Where a gantry's upright beam plate stands on its horizontal saddle, the corner behind it needs a brace.

- The two plates are at right angles, each 15 mm thick. The beam plate rises 138 mm above the saddle, and the saddle reaches 52.5 mm behind the beam plate.
- Screws can come through the beam plate from the front, and up through the saddle from below. Both outer faces must stay flush.
- The column hanging in front tips the beam plate by up to 120 N m. Take it that the brace carries all of it.
- The brace must not pull the plates out of square.
- Cables pass close behind, so no sharp corners there.
- Dry workshop air; 200 a year.

Plate is the simplest form for a corner brace, so this is 15 mm 6061-T6, milled to outline and black anodised. Its two working edges are milled square to each other, so it does not pull the plates out of line.

It is 52 mm deep, just within the saddle, and 108 mm high. Two M6 threads in the upright edge, 20 and 90 mm above the saddle, take screws from the front. With the moment on the upper one alone, it pulls 120 / 0.090 = 1,330 N, light work for an M6. Two more in the lower edge, 26 and 42 mm behind the beam plate, take screws from below. The rear one alone would pull 120 / 0.042 = 2,860 N, still well under the 9,000 N or so that an M6 clamps with.

The free edge slopes, but keeps a 25 mm land at each end, so there is metal round the 13.5 mm deep threads and the drilled holes beyond them. A 15 mm thickness leaves 4.5 mm on each side of an M6. The sloping edge's two corners are rounded to 5 mm for the cables' sake. A cable that lies across the long edges would chafe if they were sharp, so they are chamfered by 1 mm on both sides, from the top land down the slope and the rear land to the saddle.

CAD program (build123d, mm):

```python
"""Gusset, lying on its side: x runs back from the beam plate, y up from the saddle, and z through the thickness."""

from build123d import *

PITCH = {3: 0.5, 4: 0.7, 5: 0.8, 6: 1.0, 16: 1.5, 20: 1.5}  # the last two are fine threads
TAP_DRILL = {3: 2.5, 4: 3.3, 5: 4.2, 6: 5.0, 16: 14.5, 20: 18.5}
RUN_OUT = 3  # pitches of drilled hole beyond a blind thread
THICK = 15
GUSSET_SCREW_Z = (20, 90)
GUSSET_FOOT_Y = (26, 42)
GUSSET_D, GUSSET_H, GUSSET_LAND, PLATE_THREAD = 52, 108, 25, 13.5
CABLE_CHAMFER = 1  # along the edges that a cable can lie across


def end_face(x, way):
    """Faces along x, forward or back by way; its own x runs along way times y, and its own y along z."""
    return Plane((x, 0, 0), (0, way, 0), (way, 0, 0))


def drilled(plane, points, d, depth):
    with Locations(plane), Locations(*points):
        Cylinder(d / 2, depth, align=(Align.CENTER, Align.CENTER, Align.MAX), mode=Mode.SUBTRACT)


def tapped(plane, points, size, depth):
    drilled(plane, points, size, depth)
    drilled(plane, points, TAP_DRILL[size], depth + RUN_OUT * PITCH[size])


def outline(plane, corners):
    """A sketch through corners (x, y) or (x, y, radius)."""
    with BuildSketch(plane) as sketch:
        turns = sum(a[0] * b[1] - b[0] * a[1] for a, b in zip(corners, [*corners[1:], corners[0]]))
        Polygon(*[c[:2] for c in (corners if turns > 0 else corners[::-1])], align=None)
        for x, y, radius in (c for c in corners if len(c) > 2):
            fillet(sketch.vertices().sort_by_distance((x, y, 0))[0], radius)
    return sketch.sketch


GUSSET_OUTLINE = [(0, 0), (GUSSET_D, 0), (GUSSET_D, GUSSET_LAND, 5), (GUSSET_LAND, GUSSET_H, 5), (0, GUSSET_H)]
GUSSET_TAPS = [(end_face(0, -1), [(-y, THICK / 2) for y in GUSSET_SCREW_Z]), (Plane.XZ, [(x, THICK / 2) for x in GUSSET_FOOT_Y])]

with BuildPart() as piece:
    extrude(outline(Plane.XY, GUSSET_OUTLINE), THICK)
    # All round both side faces, but for the two working edges at x = 0 and y = 0
    free_edges = [edge for side in piece.faces().filter_by(Axis.Z) for edge in side.edges() if min(edge.center().X, edge.center().Y) > 1]
    chamfer(free_edges, CABLE_CHAMFER)
    for face, points in GUSSET_TAPS:
        tapped(face, points, 6, PLATE_THREAD)

result = piece.part
```
